- Purpose: lead a robot's cables down through the hollow middle of its turning joint, and keep gear oil away from them.
- Datum: the flat seat on top of the column, z = 0, z up. The tube goes in from above.
- Column: bore 74 mm from z = -33 to 0, and a machined face 83 mm across at z = 0. The tube must stay put without screws.
- Rotary seal 70 × 85 × 8, from z = -48 to -40. It turns round the tube at up to 675 rpm, in oil.
- Below the seal a rotating sleeve with a 74 mm bore surrounds the tube, down to z = -207. They must not touch, and no cable may reach the sleeve.
- Cable bundle: 50 mm across, in a push-in grommet that needs about 5 mm of rubber all round.
- 1,500 needed yearly.

The bundle and its grommet ask for a bore of about 60 mm, and the sleeve allows less than 74 mm outside. The tube has a 62 mm bore and a 67 mm shank, which leaves a 2.5 mm wall and a 3.5 mm gap to the rotating sleeve. The gap narrows to 2 mm just below the seal, where the seal's 70 mm land reaches into the sleeve. It ends at z = -212, 5 mm below the sleeve, so no cable can touch it.

The seal's lip rubs at π × 0.07 × 675 / 60 = 2.5 m/s. That would score soft steel, so the tube is C45 and its 70 mm land is hardened and ground. The land runs from z = -55 to -32, at least 7 mm past the seal each way.

Above it a seat of 74.04 mm is pressed into the column, and an 82 mm collar, 5 mm thick, sets the depth. Every diameter grows upward, so the tube drops in from above. On its way in it passes the seal, whose free lip is a millimetre or more under 70 mm. A square shoulder at the foot of the land, even with a 0.5 mm chamfer, could fold or cut this lip and let oil down to the cables. So the tube widens to the land by a smooth taper, from 67 mm at z = -59 to 70 mm at z = -55, about 20° to the axis. It is turned from thick-walled tube to save boring out bar.

CAD program (CadQuery, mm):

```python
"""Cable tube."""

import cadquery as cq

TIGHT = 0.04
S_TUBE_BORE = 70  # rotary shaft seal
TUBE_D, TUBE_BORE, TUBE_END, TUBE_LAND, TUBE_TOP = 74, 62, -212, (-55, -32), 5
TUBE_LEAD = 4  # length of the smooth taper below the land, which opens the seal's lip as the tube goes in
EDGE = 0.5  # chamfer of outer corners and bore mouths

bore_r = TUBE_BORE / 2
body_r = (TUBE_BORE + 5) / 2
land_r = S_TUBE_BORE / 2
seat_r = (TUBE_D + TIGHT) / 2
flange_r = (TUBE_D + 8) / 2

# (radius, z) outlines, z rising
outside = [
    (body_r - EDGE, TUBE_END),
    (body_r, TUBE_END + EDGE),
    (body_r, TUBE_LAND[0] - TUBE_LEAD),
    (land_r, TUBE_LAND[0]),
    (land_r, TUBE_LAND[1]),
    (seat_r - EDGE, TUBE_LAND[1]),
    (seat_r, TUBE_LAND[1] + EDGE),
    (seat_r, 0),
    (flange_r - EDGE, 0),
    (flange_r, EDGE),
    (flange_r, TUBE_TOP - EDGE),
    (flange_r - EDGE, TUBE_TOP),
]
inside = [
    (bore_r + EDGE, TUBE_END),
    (bore_r, TUBE_END + EDGE),
    (bore_r, TUBE_TOP - EDGE),
    (bore_r + EDGE, TUBE_TOP),
]

result = (
    cq.Workplane("XZ")
    .polyline(outside + inside[::-1])
    .close()
    .revolve(360, (0, 0), (0, 1))
)
```
